Design the rear longitudinal beam of a 6,000 mm floor bed that carries a robot carriage. It stands on feet 1,425 mm apart, and one guide block can put 5 kN between two feet; sag must stay under 0.25 mm. A 65 mm wide rail strip is welded on top, flush with the outer face.

Measure from the right-hand end as you face the outer face, from the top and from the outer face. M6 cover screws enter the outer face 14 mm down, at 100, 550, 1,000, 1,450 and 1,900 mm, repeating every 2,000. Splice plates at either end need M12 screws at 50 and 110 mm, into welded-in nut plates, and a 10 mm dowel at 80, all 75 mm down. A top sheet takes M6 at 200, 1,000 and 1,800, repeating every 2,000, 79 mm in. A busbar takes M6 at 5,616 and 5,784, 85 mm down. Nothing inside can be reached after welding. We need 400 a year.

Sag decides the section. A 100 x 150 x 6 box tube in S235 with 9 mm corners has I = 8.52×10⁶ mm⁴ and sags 5,000 × 1,425³ / (48 × 210,000 × 8.52×10⁶) = 0.17 mm as a simple span. A 100 x 100 x 6 tube would sag 0.45 mm and fail. Stress is only about 16 MPa.

The tube is sawn to 6,000 mm. The 100 mm width carries the whole strip and leaves room beside it for the top sheet's screws.

No nut can be held inside, so the 26 M6 threads are cut straight through the 6 mm wall, six turns each. The splice holes are 13.5 mm clearance with a reamed 10 mm hole between them: the dowels place the joint lengthwise, its height is levelled at the feet, and the screws only clamp. Both ends have the same pattern, so either end can meet the next bed. All holes are drilled in a jig after welding and stress relief, when the beam no longer moves.

The model, in FreeCAD:

```python
"""Back beam, along x from the end that the brief measures from.

The origin is in the middle of the section: the outer face is at y = 50 and the top at z = 75.
Constants that end in _Y and _Z are places in the bed, from its middle line and from the floor; on the scale of BUSBAR_X the beam starts at BED_X.
"""

import FreeCAD as App
import Part
from FreeCAD import Vector

CLEAR = {3: 3.4, 4: 4.5, 5: 5.5, 6: 6.6, 8: 9, 10: 11, 12: 13.5, 16: 18}
BED_X = -3000
BED_L = 6000
BEAM_Y, BEAM_Z, BEAM = 410, 145, (100, 150, 6, 9)  # box section: width, height, wall, corner
SHEET_L = 2000
SHEET_SCREWS = (200, 1000, 1800)
GUARD_SCREW_Z = 206
GUARD_SCREWS = range(100, SHEET_L, 450)
RACK_GUARD_SCREW_Y = 381
FISH_SCREWS = (50, 110)
FISH_DOWEL = 80
BUSBAR_X = 2700
BUSBAR_Z = 135
BUSBAR_SCREWS = [(x, 0) for x in (-84, 84)]
PY = Vector(0, 1, 0)
PZ = Vector(0, 0, 1)


def rounded_bar(w, h, r, length):
    """A bar along x, centred on the axis, with its long edges rounded."""
    bar = Part.makeBox(length, w, h, Vector(0, -w / 2, -h / 2))
    return bar.makeFillet(r, [e for e in bar.Edges if e.BoundBox.XLength > length / 2])


def through(points, normal, d, depth):
    """Tools for through holes from points on a face that looks along normal."""
    return [Part.makeCylinder(d / 2, depth + 0.02, p + normal * 0.01, -normal) for p in points]


def length_of(section, length, holes):
    """A length of box section (width, height, wall, corner), with its holes."""
    w, h, wall, r = section
    outside = rounded_bar(w, h, r, length)
    inside = rounded_bar(w - 2 * wall, h - 2 * wall, r - wall, length)
    return outside.cut(inside).cut(holes)


def along_bed(pitch, offsets):
    return [pitch * k + x for k in range(BED_L // pitch) for x in offsets]


def beam_holes():
    y = BEAM[0] / 2
    guard = [Vector(x, y, GUARD_SCREW_Z - BEAM_Z) for x in along_bed(SHEET_L, GUARD_SCREWS)]
    fish = [Vector(x, y, 0) for offset in FISH_SCREWS for x in (offset, BED_L - offset)]
    dowels = [Vector(x, y, 0) for x in (FISH_DOWEL, BED_L - FISH_DOWEL)]
    return (through(guard, PY, 6, BEAM[2])  # tapped M6
            + through(fish, PY, CLEAR[12], BEAM[2])
            + through(dowels, PY, 10, BEAM[2]))  # reamed


rack_guard = [Vector(x, RACK_GUARD_SCREW_Y - BEAM_Y, BEAM[1] / 2) for x in along_bed(SHEET_L, SHEET_SCREWS)]
busbar = [Vector(BUSBAR_X - BED_X + x, BEAM[0] / 2, BUSBAR_Z - BEAM_Z - y) for x, y in BUSBAR_SCREWS]

BACK_BEAM_HOLES = (beam_holes()
                   + through(rack_guard, PZ, 6, BEAM[2])  # tapped M6
                   + through(busbar, PY, 6, BEAM[2]))  # tapped M6

result = length_of(BEAM, BED_L, BACK_BEAM_HOLES)
Part.show(result)
```
